We need the body of a valve that shuts itself when the pressure gauge is taken off an SF6 tank, 600 a year. In the tank's front face is an M16 x 1.5 socket, threaded from 4 to 14 mm deep, with a recess 21.2 mm across and 1.55 mm deep for a 16 x 2 mm O-ring, and the front plate leaves a 40 mm hole round it; the poppet, pushed forward with 25 N, has a 9.8 mm head, then a 4.8 x 1.5 mm O-ring behind a 6.5 mm lip, and a 3 mm stem ending 7.5 mm ahead of the head. The gauge's nipple has a 14 mm flange, a 9.92 mm spigot 8 mm long and a nose ending 12.5 mm from the flange; an M16 x 1.5 union nut holds it, and it must lift the poppet 2 mm against up to 1.2 bar.

The distance from mouth to seat makes the valve work. Nose and stem add up to 12.5 + 7.5 = 20 mm, so I set the seat 18 mm behind the mouth, and a seated nipple lifts the poppet by 2 mm.

The front bore is 10 mm and 14 mm deep, with a flared mouth that leads the nipple's seal in. A 6.8 mm throat lets the lip through. Behind it a cone of 30° a side, 60° in all, opens to 8.4 mm and squeezes the poppet's O-ring. The flat round the cone stops the head, so the squeeze depends on sizes and not on the spring.

Both ends carry M16 x 1.5. Between them is a 22 mm hexagon, 5 mm thick, which presses the tank's O-ring from 2 to 1.55 mm, or 22%. The ring sits on a plain 2.5 mm length, clear of the thread.

With a dry rear thread, nothing would stop the body from unscrewing with the union nut and venting the tank: both threads loosen the same way, and the hexagon lies within the front plate's 40 mm hole, where an open spanner can't hold it. So the rear thread is fitted with high-strength thread-locking compound, kept off the O-ring and the poppet. Even at 10 N/mm² of shear, its 7 mm of engaged thread holds π × 16 × 7 × 10 × 8 = 28,000 N mm, or 28 N m. The union, which an O-ring seals, is tightened to only 10 N m, so it always gives first. The price is that the body isn't meant to come out again.

Hexagon brass bar gives the spanner flats for free, and each end's thread and bore are turned in one chucking, so they run true to each other.

The model, in build123d:

```python
"""Valve body. The back of its hexagon is z = 0; the nipple enters at -z, the poppet at +z."""

from functools import cache
from math import cos, dist, radians, tan
from build123d import *

BODY_L = 1250
FRONT_X = -BODY_L / 2
VALVE_THREAD = 16  # the one at +z is fitted with high-strength thread-locking compound
VALVE_END_L = 12
VALVE_HEX, VALVE_HEX_L = 22, 5
VALVE_MOUTH_X = FRONT_X - VALVE_HEX_L - VALVE_END_L
VALVE_RUNOUT = 2.5  # between thread and hexagon
VALVE_BORE, VALVE_SEAT_X = 10, -624
THROAT_D, THROAT_L = 6.8, 4
CONE_D, CONE_ANGLE = 8.4, 30


def outline(points, plane=Plane.XY):
    """A closed sketch through (u, v) or (u, v, corner radius)."""
    with BuildSketch(plane) as sketch:
        with BuildLine():
            Polyline(*[p[:2] for p in points], close=True)
        make_face()
        for radius in sorted({p[2] for p in points if len(p) == 3}):
            corners = [p[:2] for p in points if p[2:] == (radius,)]
            fillet([v for v in sketch.vertices() if any(dist((v.X, v.Y), p) < 0.01 for p in corners)], radius)
    return sketch.sketch


def half_section(*points):
    """The section of a round piece, as (radius, z), to revolve about Z."""
    return outline(points, Plane.XZ)


@cache
def hexagon(flats, length, bevel=(True, True)):
    """A hexagon on z = 0, flats toward y, its corners turned off at either end."""
    corner = flats / 2 / cos(radians(30)) + 0.1
    low, high = ((corner - flats / 2) * tan(radians(35)) * end for end in bevel)
    with BuildPart() as part:
        with BuildSketch():
            RegularPolygon(flats / 2, 6, major_radius=False)
        extrude(amount=length)
        if any(bevel):
            revolve(half_section((0, 0), (flats / 2 - 0.1, 0), (corner, low), (corner, length - high), (flats / 2 - 0.1, length), (0, length)), Axis.Z, mode=Mode.INTERSECT)
    return part.part


def up(x, y, h, turn=0):
    return Location((x, y, h), (0, 0, turn))


r, relief, mouth, seat = VALVE_THREAD / 2, VALVE_THREAD / 2 - 1.1, VALVE_MOUTH_X - FRONT_X, VALVE_SEAT_X - FRONT_X
bore, throat, neck = VALVE_BORE / 2, THROAT_D / 2, -VALVE_HEX_L - VALVE_RUNOUT
cone = (CONE_D / 2 - throat) / tan(radians(CONE_ANGLE))
with BuildPart() as part:
    revolve(half_section((0, mouth), (r - 1, mouth), (r, mouth + 1), (r, neck), (relief, neck), (relief, 0), (r, 0),
                         (r, VALVE_END_L - 1), (r - 1, VALVE_END_L), (0, VALVE_END_L)), Axis.Z)
    with Locations(up(0, 0, -VALVE_HEX_L, 30)):
        add(hexagon(VALVE_HEX, VALVE_HEX_L, (True, False)))
    revolve(half_section((0, mouth), (bore + 0.5, mouth), (bore, mouth + 1.2), (bore, seat - THROAT_L), (throat, seat - THROAT_L), (throat, seat - cone),
                         (CONE_D / 2, seat), (bore, seat), (bore, VALVE_END_L), (0, VALVE_END_L)), Axis.Z, mode=Mode.SUBTRACT)

result = part.part
```
